- Keeps a ball bearing's inner ring in the middle between two fixed plates. The same piece should serve a truck's load wheels and its mast's chain sheaves.
- Fixed axle: Ø25 f7 in both places.
- Load wheel: plates 101.6 mm apart, two bearings measuring 85 mm over their outer faces, one spacer at each end.
- Chain sheave: plates 42 mm apart, one bearing 25.4 mm wide, one spacer on each side.
- Inner ring up to Ø40; the outer ring, which turns, begins just beyond.
- The plates are welded, so their gap varies by a few tenths of a millimetre.
- Side thrust up to 4 kN; no rotation.
- Floor moisture at the wheels. 2,400 a year.

Both places leave the same space: (101.6 − 85) / 2 and (42 − 25.4) / 2 are each 8.3 mm. One length therefore serves all eight positions. I make it 7.9 mm, which gives 0.8 mm of end play per axle. That absorbs the spread of the welded gap, and wheel or sheave can always be slid in between its plates.

The outside diameter is 33 mm. It bears on the inner ring only and stays 3.5 mm inside the edge of the turning outer ring. Between its chamfers the ring face has 302 mm², so 4 kN of side thrust gives 13 MPa, and mild steel is ample.

The bore of 25.2 mm slides over the axle without a fit, because the spacer locates nothing radially. It is turned from bar, parted off and faced, with 0.3 mm chamfers on every edge. Zinc plating protects it near the floor.

The part in FreeCAD (millimetres):

```python
"""Bearing spacer."""

import FreeCAD as App
import Part
from FreeCAD import Vector

T102 = 101.6
AXLE_D = 25
BEARING_SPAN = 85  # over a load wheel's two bearings
SPACER_L = (T102 - BEARING_SPAN) / 2
END_PLAY = 0.8

bore = AXLE_D + 0.2
d = 33
width = SPACER_L - END_PLAY / 2
edge = 0.3

ring = Part.makeCylinder(d / 2, width).cut(Part.makeCylinder(bore / 2, width))
rims = [e for e in ring.Edges if isinstance(e.Curve, Part.Circle)]
ring = ring.makeChamfer(edge, rims)

result = ring
Part.show(result)
```
